Outer half of an 80 mm mecanum wheel. Datum: wheel axis and middle plane, z outwards.

- Nine rollers, 40° apart, centred on radius 32 at z = 0, at 45° to the axis; seen from outside, the outer ends lean clockwise. Each is 32 mm long and 16 mm thick, 12.3 mm at its ends.
- It holds the outer ends of their fixed 2 mm pins, which reach 21 mm from the rollers' middles. Roller hubs end at 18 mm and need 0.3 mm of play.
- The inner half meets it at z = 0, with a 6 mm bore 5.2 mm deep and a 2.6 mm hole at radius 18.5.
- A 43.4 mm cap sits inside, face at z = 16.2. Four 2.2 mm screws pass at radius 13.5 into its posts, which end at z = 1.2.
- A 2.5 mm centre screw, head 4.8 mm, bears at z = 8.8 with 250 N.
- Wheel load 4 N; the axle tilts 1.8°.
- 4,000 a year.

Nine skewed pockets in one piece mean a moulding. I use ABS and shape it for a two-plate mould without slides: each pocket is open towards the middle plane, so it draws straight.

The pockets grip the pins 0.08 mm tight, with a lead-in so that nine pins find their places at once. The lugs' faces stand 18.3 mm from the rollers' middles, which gives the play.

Nine lobes reach out between the rollers to radius 39.1. That is 0.9 mm off the floor, and a 1.8° tilt takes about 0.47 mm.

Behind the face all but the lugs and lobes is hollowed to walls of about 1.0 mm, on a 1.2 mm web. The lugs and lobes stay solid round the pockets, up to about 4 mm thick, so the face may show sinks over them. The web has four openings, with spokes left for the cap's screws. A 6 mm post carries the centre screw's head at z = 8.8.

A central pilot and a peg at radius 18.5 enter the inner half, so both halves' pockets line up. The pilot is 5.0 mm long and ends 0.2 mm short of its bore's floor: at the bore's full 5.2 mm, one moulded slightly long would keep the halves from meeting at z = 0.

The model, in CadQuery:

```python
"""Outer half B."""

import math
import cadquery as cq

WHEEL_D = 80
WHEEL_W = 37
TRACK = 168
CARRIER_W = 82  # width over the two motor brackets, between a left and a right wheel
ROLLERS = 9
ROLLER_TILT = 45
ROLLER_D = 16
ROLLER_END_D = 12.3
ROLLER_R = (WHEEL_D - ROLLER_D) / 2
TREAD_END = 16
COLLAR_L = 0.8
BUSH_T = 1
THRUST_L = 0.2
ROLLER_PLAY = 0.3  # at each end, between the bush and the lug
BUSH_L = COLLAR_L + BUSH_T + THRUST_L
LUG_AT = TREAD_END + BUSH_L + ROLLER_PLAY
PIN_D, PIN_L, PIN_END_PLAY = 2, 42, 0.3
POCKET_PRESS, POCKET_LEAD = 0.08, 0.5  # the inner half's pockets hold the pins upright while the outer half is put on
FACE_Z = WHEEL_W / 2
RIM_R = 34.5
TOOTH_Z = 9.4
EDGE_R = 1.0
LOBE_ANGLE, LOBE_AT, LOBE_R, LOBE_BLEND = 24, 35.4, 3.8, 3
LOBE_FLANK, LOBE_WIDEST = 28, 13.5
LOBE_BEVEL, LOBE_DROP, LOBE_DOME = 3, 3.6, 5  # the lobe's tip falls away from the face in a blend
LOBE_TIP = LOBE_AT + LOBE_R
FACET_APEX, FACET_CREASE, FACET_DEPTH = (24, 39.5), (RIM_R, 37), 4.5  # (radius, angle)
FACET_EDGES = [(RIM_R, 25.5), (RIM_R, 46.5)]
LUG_CORNER, LUG_SIZE = (29.4, 8), (9, 9.4)  # the solid round a pin's pocket
BORE_R, MOUTH_R = 22, 2.2
WALL, WEB = 1.0, 1.2  # of the drum and the rim, and of the drum's floor
WEB_WINDOWS, WEB_SPOKE = (6, 19), 6  # radii of the outer half's four openings, under the hub cap
NOTCH_Z = FACE_Z - 1.5
DRAFT = 1
PILOT_D, PILOT_L = 6, 5.2
CENTRE_HOLE = 2.8
CENTRE_SCREW_L, CENTRE_SCREW_BITE = 30, 6
WHEEL_SCREW_R, WHEEL_SCREWS, WHEEL_SCREW_HOLE = 13.5, 4, 2.6
KEY_R, KEY_D = 18.5, 2.4
CAP_Z = 16.2
BOX_T = 18.8
SHAFT_OUT = 9
WHEEL_AT = (TRACK - CARRIER_W) / 2  # the wheel's middle plane
SHAFT_END = BOX_T + SHAFT_OUT
CENTRE_SEAT = SHAFT_END - CENTRE_SCREW_BITE + CENTRE_SCREW_L - WHEEL_AT
SLOPE = math.tan(math.radians(DRAFT))


def polar(radius, angle, z=0):
    return cq.Vector(radius * math.cos(math.radians(angle)), radius * math.sin(math.radians(angle)), z)


def both_sides(half):
    """A closed outline from its +x half."""
    return half + [(-x, y) for x, y in reversed(half)]


def drafted(d, height):
    """Root radius, tip radius and height of a moulded boss, or of the pin that cores a hole."""
    return d / 2, d / 2 - SLOPE * height, height


def profile(points, *rounds):
    """A polygon with some corners rounded, each given as (index, radius)."""
    sketch = cq.Sketch().polygon([*points, points[0]])
    for index, radius in rounds:
        corner = cq.selectors.NearestToPointSelector((*points[index], 0))
        sketch = sketch.reset().vertices(corner).fillet(radius)
    return sketch.reset()


def revolved(sketch):
    """A (radius, z) profile turned about the wheel's axis."""
    return cq.Workplane("XZ").placeSketch(sketch).revolve(360, (0, 0, 0), (0, 1, 0))


def at_rollers(body):
    """A copy of the body for each roller."""
    return cq.Workplane("XY").newObject(
        [body.val().rotate(cq.Vector(0, 0, 0), cq.Vector(0, 0, 1), i * 360 / ROLLERS) for i in range(ROLLERS)]
    )


ROLLER_PLANE = cq.Plane(
    (ROLLER_R, 0, 0), (1, 0, 0), (0, math.cos(math.radians(ROLLER_TILT)), math.sin(math.radians(ROLLER_TILT)))
)


def by_roller(along, above):
    """(y, z) in the wheel of a place so far along the first roller's axis and above it."""
    point = ROLLER_PLANE.toWorldCoords((0, -above, along))
    return point.y, point.z


def facet(lower):
    """The V-shaped scoop between two lobes, or with lower the same V under the wall."""
    apex, crease = polar(*FACET_APEX, FACE_Z - lower), polar(*FACET_CREASE, FACE_Z - FACET_DEPTH - lower)
    run = crease - apex
    corners = [crease] + [crease + (polar(*edge, FACE_Z - lower) - crease) * 2 for edge in FACET_EDGES]
    wire = cq.Wire.makePolygon([corner + run * 0.6 for corner in corners], close=True)
    return cq.Workplane(obj=cq.Solid.extrudeLinear(cq.Face.makeFromWires(wire), run * -1.7))


def lobed_outline(z):
    """The rim's outline: a circle with a lobe for each roller, blended into it."""
    lean = 90 - LOBE_FLANK
    reach = LOBE_AT * math.cos(math.radians(lean)) + LOBE_R + LOBE_BLEND
    blend = lean - math.degrees(math.acos(reach / (RIM_R + LOBE_BLEND)))
    centre = polar(RIM_R + LOBE_BLEND, blend)
    touch = cq.Vector(LOBE_AT, 0, 0) + polar(LOBE_R, lean)
    side = [
        polar(RIM_R, blend),
        centre - polar(LOBE_BLEND, (lean + blend) / 2),
        centre - polar(LOBE_BLEND, lean),
        touch,
    ]
    lobe = [cq.Vector(p.x, -p.y, 0) for p in side] + [cq.Vector(LOBE_TIP, 0, 0)] + side[::-1]
    lobe += [polar(RIM_R, 180 / ROLLERS), polar(RIM_R, 360 / ROLLERS - blend)]

    start = polar(RIM_R, LOBE_ANGLE - blend)
    outline = cq.Workplane("XY", origin=(0, 0, z)).moveTo(start.x, start.y)
    for i in range(ROLLERS):
        turned = cq.Plane.XY().rotated((0, 0, LOBE_ANGLE + i * 360 / ROLLERS))
        p = [turned.toWorldCoords(point) for point in lobe]
        outline = (
            outline.threePointArc(p[1], p[2])
            .lineTo(p[3].x, p[3].y)
            .threePointArc(p[4], p[5])
            .lineTo(p[6].x, p[6].y)
            .threePointArc(p[7], p[8])
            .threePointArc(p[9], p[10])
        )
    return outline.close()


def half_front():
    """What both halves show: the lobed, faceted rim and its bore, before the back is hollowed."""
    low = TOOTH_Z - 1
    dome = profile(
        [
            (0, low),
            (LOBE_TIP + LOBE_BEVEL, low),
            (LOBE_TIP + LOBE_BEVEL, FACE_Z - 2 * LOBE_DROP),
            (LOBE_TIP - LOBE_BEVEL, FACE_Z),
            (0, FACE_Z),
        ],
        (3, LOBE_DOME),
    )
    front = (
        lobed_outline(low)
        .extrude(FACE_Z + 1 - low, taper=DRAFT)
        .intersect(revolved(dome))
        .cut(at_rollers(facet(0)))
    )
    faces = front.faces().vals()
    walls = [f for f in faces if abs(f.normalAt().z) < 0.1]
    tops = [e for f in faces if f.normalAt().z > 0.3 for e in f.Edges()]
    rim_edges = [e for f in walls for e in f.Edges() if any(e.isSame(top) for top in tops)]
    front = front.newObject(rim_edges).fillet(EDGE_R)

    drum = cq.Workplane("XY", origin=(0, 0, low)).circle(BORE_R + 2).extrude(-(low + PILOT_L + 1))
    bore = profile(
        [
            (0, WEB),
            (BORE_R - SLOPE * (CAP_Z - WEB), WEB),
            (BORE_R + SLOPE * (FACE_Z - CAP_Z), FACE_Z),
            (BORE_R + 3, FACE_Z),
            (BORE_R + 3, FACE_Z + 1),
            (0, FACE_Z + 1),
        ],
        (2, MOUTH_R),
        (1, 0.6),
    )
    return front.union(drum).cut(revolved(bore))


def roller_room():
    """The tooth-shaped gap that one roller needs in a half, and the pocket that grips its pin."""
    lug_y = LUG_AT / math.cos(math.radians(ROLLER_TILT))
    (y0, z0), (y1, z1) = by_roller(7, ROLLER_D / 2 + 0.3), by_roller(17, ROLLER_END_D / 2 + 0.7)
    side = lambda z: y0 + (y1 - y0) * (z - z0) / (z1 - z0)
    floor, radius = PIN_L / 2 + PIN_END_PLAY, (PIN_D - POCKET_PRESS) / 2
    corner = by_roller(floor - 0.2, -PIN_D / 2)

    sections = []
    for along, more in ((LUG_AT - 0.2, POCKET_LEAD + 0.2), (LUG_AT + POCKET_LEAD, 0), (floor, 0)):
        r = radius + more
        sections.append(
            cq.Workplane(ROLLER_PLANE)
            .workplane(offset=along)
            .polyline(both_sides([(r, 0), (r + 0.3, 9)]))
            .threePointArc((0, -r), (r, 0))
            .close()
            .val()
        )
    beyond = cq.Workplane(cq.Plane((0, *corner), (1, 0, 0), (0, 1, 2 * SLOPE))).rect(100, 100).extrude(30)
    pocket = cq.Workplane(obj=cq.Solid.makeLoft(sections, True)).cut(beyond)

    gap = profile(
        [
            (side(TOOTH_Z) - 3, TOOTH_Z - 2),
            (lug_y - TOOTH_Z + 2, TOOTH_Z - 2),
            (lug_y - TOOTH_Z + 2, TOOTH_Z),
            (lug_y - TOOTH_Z, TOOTH_Z),
            (lug_y - NOTCH_Z, NOTCH_Z),
            (side(NOTCH_Z), NOTCH_Z),
            (side(TOOTH_Z), TOOTH_Z),
            (side(TOOTH_Z) - 3, TOOTH_Z),
        ],
        (3, 3),
        (6, 3),
    )
    return (
        cq.Workplane("YZ", origin=(BORE_R + 3, 0, 0))
        .placeSketch(gap)
        .extrude(WHEEL_D / 2 - BORE_R)
        .union(pocket)
    )


def half_back():
    """All that is hollow behind a half: it leaves one even wall, the drum and nine lugs. Inside."""
    drum = lambda z: BORE_R + WALL + SLOPE * (z - CAP_Z)
    skirt, ceiling, reach = RIM_R - WALL - 0.3, FACE_Z - WALL, WHEEL_D
    ring = profile(
        [(drum(TOOTH_Z), TOOTH_Z), (skirt + 0.15, TOOTH_Z), (skirt, ceiling), (drum(ceiling), ceiling)],
        (3, MOUTH_R - WALL),
    )
    lug = (
        cq.Workplane("XY", origin=(LUG_CORNER[0] + LUG_SIZE[0] / 2, LUG_CORNER[1] + LUG_SIZE[1] / 2, FACE_Z))
        .placeSketch(cq.Sketch().rect(*LUG_SIZE).vertices().fillet(1).reset())
        .extrude(TOOTH_Z - FACE_Z - 1, taper=DRAFT)
    )
    behind = (
        cq.Workplane("XZ")
        .polyline(
            [
                (RIM_R + 0.3, TOOTH_Z),
                (drum(TOOTH_Z), TOOTH_Z),
                (drum(0), 0),
                (0, 0),
                (0, -15),
                (reach, -15),
                (reach, LOBE_WIDEST),
                (LOBE_TIP + 0.1, LOBE_WIDEST),
            ]
        )
        .threePointArc((LOBE_TIP - 1.5, TOOTH_Z + 1.6), (RIM_R + 0.3, TOOTH_Z))  # rounds the lobes from behind
        .close()
        .revolve(360, (0, 0, 0), (0, 1, 0))
    )
    return (
        revolved(ring)
        .cut(at_rollers(facet(WALL + 0.35)))
        .cut(at_rollers(lug))
        .union(behind)
        .union(at_rollers(roller_room()))
    )


def half_sides():
    """The front and the hollow back of the outer half, each with its side of the hub. Hub."""
    seat = cq.Solid.makeCone(*drafted(PILOT_D, CENTRE_SEAT - WEB), cq.Vector(0, 0, WEB))  # seat of the centre screw
    windows = (
        cq.Sketch()
        .circle(WEB_WINDOWS[1])
        .circle(WEB_WINDOWS[0], mode="s")
        .rect(2 * BORE_R, WEB_SPOKE, mode="s")
        .rect(WEB_SPOKE, 2 * BORE_R, mode="s")
        .vertices()
        .fillet(1)
        .reset()
    )
    centre_hole = cq.Solid.makeCone(
        CENTRE_HOLE / 2, CENTRE_HOLE / 2 + 0.15, PILOT_L + 1 + CENTRE_SEAT, cq.Vector(0, 0, -PILOT_L - 0.5)
    )
    screw_holes = (
        cq.Workplane("XY")
        .polarArray(WHEEL_SCREW_R, 0, 360, WHEEL_SCREWS)
        .circle(WHEEL_SCREW_HOLE / 2)
        .extrude(2 * WEB, both=True)
    )
    front = (
        half_front()
        .union(cq.Workplane(obj=seat))
        .cut(cq.Workplane("XY").placeSketch(windows).extrude(2 * WEB, both=True))
        .cut(cq.Workplane(obj=centre_hole))
        .cut(screw_holes)
    )

    back = half_back()
    # pilot, which ends short of its bore's floor, and clocking peg
    for x, d, length in ((0, PILOT_D - 0.2, PILOT_L - 0.2), (KEY_R, KEY_D, 2)):
        cone = cq.Solid.makeCone(*drafted(d, length), cq.Vector(x, 0, 0), cq.Vector(0, 0, -1))
        back = back.cut(cq.Workplane(obj=cone).faces("<Z").edges().chamfer(0.3))
    return front, back


front, back = half_sides()
part = front.cut(back)

result = part.mirror("XZ")
```
